Design the nozzle that turns 5 bar compressed air into the fast jet of a vacuum ejector. Three go into each gripper, 1,500 a year. Positions run along the jet, from the plane where the nozzle's shoulder begins.

- Supply side: the nozzle bridges two 8 mm bores in line, one in a metal block from −13.5 to −8, one in a moulded wall from −7.3 to −5.1. Each needs its own O-ring, 5.5 × 1.5, centred at −10.6 and −6.2. The moulded bore may be slightly off line.
- Jet side: a moulded acetal sleeve, 12 mm inside and 15.8 mm outside, starts at +2 and has to stay on for good. It offers 5 mm of grip.
- Air is drawn in through side windows in that sleeve between +8 and +14 and must reach the jet freely. The mixing cone begins at +15.
- Flow: about 90 l/min of free air at 5 bar.

The throat follows from the flow: 1.3 mm is 1.33 mm², and 0.2 × 1.33 × 6 × 60 = 96 l/min in theory, or about 90 with losses. Behind it the bore opens at 10° to 1.8 mm. That area ratio of 1.9 takes the jet to about Mach 2.1. A 60° cone leads in from a 4 mm bore.

Brass turns cleanly at such small bores, and every surface is round about one axis, so turning suits 1,500 a year.

The nose is 7.7 mm, 0.3 mm under its bores, to forgive misalignment. The grooves squeeze the O-rings by 20%. A 15 mm flange, 2 mm thick, is the shoulder for the sleeve. The spigot is 12.06 mm, for a press fit over 5 mm, and knurled, because acetal creeps and its grip on a smooth spigot would slacken. The model shows the spigot smooth, so the drawing must call for the knurl. Beyond it only a slim tip, narrowing to 3.4 mm, runs on to +12, so the windows stay open round the jet.

The model, in build123d:

```python
"""Drive nozzle."""

import math
from build123d import *

GLAND = 1.2
GROOVE_W = 2
NOSE_PLAY = 0.3
NOSE_D = 8
JET_D = 1.3
NOSE_L = 12.8
NOSE_LEAD = 0.8
NOSE_RINGS = (-10.6, -6.2)
NOZZLE_FLANGE = 2
NOZZLE_TIP = 12
FLANGE_D, TIP_R = 15, (2.8, 1.7)
JET_INLET_D, JET_MOUTH_D, JET_THROAT_L, JET_ENTRY_ANGLE, JET_EXIT_ANGLE = 4, 1.8, 1, 60, 10  # Laval bore, for Mach 2.1
JET_THROAT_END = NOZZLE_TIP - (JET_MOUTH_D - JET_D) / 2 / math.tan(math.radians(JET_EXIT_ANGLE / 2))
JET_INLET_END = JET_THROAT_END - JET_THROAT_L - (JET_INLET_D - JET_D) / 2 / math.tan(math.radians(JET_ENTRY_ANGLE / 2))
SPIGOT_L, SPIGOT_D = 5, 12.06  # the spigot is knurled; the knurl isn't drawn


def contour(*points):
    """Half section in XZ through (radius, z) or (radius, z, corner radius)."""
    with BuildSketch() as half:
        with BuildLine():
            Polyline([p[:2] for p in points], close=True)
        make_face()
        for r, z, corner in (p for p in points if len(p) == 3):
            fillet(half.vertices().sort_by_distance((r, z, 0))[0], corner)
    return Plane.XZ * half.sketch


def groove(d, bore, z, gland=GLAND):
    """Contour points of an O-ring groove about z, in a shaft of diameter d that seals in bore."""
    root = bore / 2 - gland
    return [(d / 2, z - GROOVE_W / 2), (root, z - GROOVE_W / 2), (root, z + GROOVE_W / 2), (d / 2, z + GROOVE_W / 2)]


nose, spigot = NOSE_D - NOSE_PLAY, NOZZLE_FLANGE + SPIGOT_L
with BuildPart() as nozzle:
    revolve(contour(
        (JET_INLET_D / 2, -NOSE_L), (nose / 2 - NOSE_LEAD, -NOSE_L), (nose / 2, NOSE_LEAD - NOSE_L),
        *groove(nose, NOSE_D, NOSE_RINGS[0]), *groove(nose, NOSE_D, NOSE_RINGS[1]),
        (nose / 2, 0), (FLANGE_D / 2, 0), (FLANGE_D / 2, NOZZLE_FLANGE), (SPIGOT_D / 2, NOZZLE_FLANGE), (SPIGOT_D / 2, spigot - 0.5),
        (SPIGOT_D / 2 - 0.5, spigot), (TIP_R[0], spigot), (TIP_R[1], NOZZLE_TIP),
        (JET_MOUTH_D / 2, NOZZLE_TIP), (JET_D / 2, JET_THROAT_END), (JET_D / 2, JET_THROAT_END - JET_THROAT_L), (JET_INLET_D / 2, JET_INLET_END)))

result = nozzle.part
```
